In an airbrush, a soft bush round the 1.2 mm needle keeps paint from running back into the mechanism. This piece presses on the bush to set its drag, and must be able to follow it as it wears. From the bush's rear face as datum, the barrel has a plain 3.5 mm bore up to 0.45 behind it, then an M4 x 0.5 thread to 6.95, then a 4.1 mm bore. The only way in is from the barrel's open rear end, about 44 mm behind the datum, and the needle must pass freely through the middle. The factory sets it once and the user seldom touches it; 200,000 are needed a year.

It is a hollow screw, turned from free-cutting brass and then slotted.

A plain nose, 3.3 mm across and 1.8 mm long, enters the 3.5 mm bore and pushes squarely on the bush. The barrel's thread starts 0.45 mm behind the bush, so the nose leaves about 1.3 mm of travel for wear before the screw's thread reaches the end of the barrel's.

The M4 thread behind it is 4.7 mm long. The whole screw is 6.5 mm long, so it lies inside the barrel's thread. Its 1.4 mm bore clears the needle by 0.1 mm on each side.

Only a long, thin driver can reach it from the rear. The end face therefore has a slot 1 mm wide and 1 mm deep, cut right across.

The part in CadQuery (millimetres):

```python
"""Packing screw."""

import cadquery as cq

LEAD = 0.35  # chamfer that starts a fine thread
GLAND_L, GLAND_NOSE_D, GLAND_NOSE, GLAND_BORE, GLAND_SLOT_W, GLAND_SLOT_DEPTH = 6.5, 3.3, 1.8, 1.4, 1, 1
GLAND_THREAD_D = 4

screw = (
    cq.Workplane("XY", origin=(0, 0, GLAND_NOSE))
    .circle(GLAND_THREAD_D / 2)
    .extrude(GLAND_L - GLAND_NOSE)
    .faces("|Z")
    .edges()
    .chamfer(LEAD)
    .faces("<Z")
    .workplane()
    .circle(GLAND_NOSE_D / 2)
    .extrude(GLAND_NOSE)
    .faces("<Z")
    .workplane()
    .hole(GLAND_BORE)
)

slot = cq.Workplane("XY", origin=(0, 0, GLAND_L)).box(GLAND_THREAD_D, GLAND_SLOT_W, 2 * GLAND_SLOT_DEPTH)

result = screw.cut(slot)
```
